Where a robot arm's drive leaves its plastic cover, the cover's wall has a 100 mm hole round the shoulder axis and an 86 mm slot from that hole up to the base, 140 mm above the axis. A fixed plate behind the wall closes both. This part seals wall to plate.

- The plate has a 90.6 mm bore on the axis. An 85 mm wide tongue stands on it and fills the slot, from radius 50 mm upward.
- The gap between wall and plate is 3.5 mm when the cover is on.
- Screw heads of 6.8 mm lie in the plate 54.5 mm either side of the centre line, 50 and 120 mm above the axis.
- The cover slides up into place and is taken off for service; the seal must stay on the plate.
- The cover's wall is thin and must not bulge.
- IP40. 450 a year.

A thin wall that slides into place calls for very little force, so this is soft foam. It is self-adhesive on one side and stays on the plate when the cover drops. Laser cutting suits the open shape without a die.

The foam is 5 mm thick and is squeezed to 3.5 mm, which leaves 1.5 mm to take up an uneven wall.

Round the hole it reaches out to radius 57 mm and so bears on 7 mm of wall. Two legs run up beside the tongue to 49.5 mm from the centre line. They bear on 6.5 mm of wall and stay 1.6 mm clear of the screw heads.

The inner hole is 91 mm, just larger than the plate's bore. Between it and the tongue's lower edge a narrow band remains, which closes the ring. The foam keeps 0.3 mm away from the tongue, so it can be stuck down without folding.

The model, in FreeCAD:

```python
"""Window gasket."""

import math

import FreeCAD as App
import Part
from FreeCAD import Vector

HANG = 140
WINDOW_D = 100
SLOT_W = 86  # the slot is open at the top, so that the cover drops past the arm once its own screws are out
WINDOW_PLAY = 0.5
WINDOW_GAP = 0.3
TIP_R = 1.5
FOAM_T = 5
FOAM_R = 57
FOAM_LEG = 49.5
GEAR_D = 90


def keyhole(d, width, high):
    """A circle about the shoulder's axis, which is the origin, and a strip upward from it, along y."""
    r = d / 2
    x = width / 2
    y = math.sqrt(r**2 - x**2)
    left, right = Vector(-x, y, 0), Vector(x, y, 0)
    top_left, top_right = Vector(-x, high, 0), Vector(x, high, 0)
    edges = [
        Part.LineSegment(top_left, left).toShape(),
        Part.Arc(left, Vector(0, -r, 0), right).toShape(),
        Part.LineSegment(right, top_right).toShape(),
        Part.LineSegment(top_right, top_left).toShape(),
    ]
    return Part.Face(Part.Wire(edges))


def tongue_outline(gap):
    """The tongue with its rounded tips, grown by gap all round."""
    x = SLOT_W / 2 - WINDOW_PLAY + gap
    top = HANG + 2 + gap
    window_r = WINDOW_D / 2 - gap
    tip_r = TIP_R + gap

    # each tip's arc touches the tongue's side and the window's circle
    tip = Vector(x - tip_r, math.sqrt((window_r + tip_r)**2 - (x - tip_r)**2), 0)
    inward = Vector(tip).normalize() * -1
    side = Vector(x, tip.y, 0)
    middle = tip + (Vector(1, 0, 0) + inward).normalize() * tip_r
    inner = tip + inward * tip_r
    corner = Vector(x, top, 0)

    def opposite(p):
        return Vector(-p.x, p.y, p.z)

    edges = [
        Part.LineSegment(opposite(corner), opposite(side)).toShape(),
        Part.Arc(opposite(side), opposite(middle), opposite(inner)).toShape(),
        Part.Arc(opposite(inner), Vector(0, window_r, 0), inner).toShape(),
        Part.Arc(inner, middle, side).toShape(),
        Part.LineSegment(side, corner).toShape(),
        Part.LineSegment(corner, opposite(corner)).toShape(),
    ]
    return Part.Face(Part.Wire(edges))


up = Vector(0, 0, FOAM_T)
gasket = keyhole(2 * FOAM_R, 2 * FOAM_LEG, HANG - WINDOW_GAP).extrude(up)
gasket = gasket.cut(tongue_outline(WINDOW_GAP).extrude(up))
gasket = gasket.cut(Part.makeCylinder(GEAR_D / 2 + WINDOW_PLAY, FOAM_T))

result = gasket
Part.show(result)
```
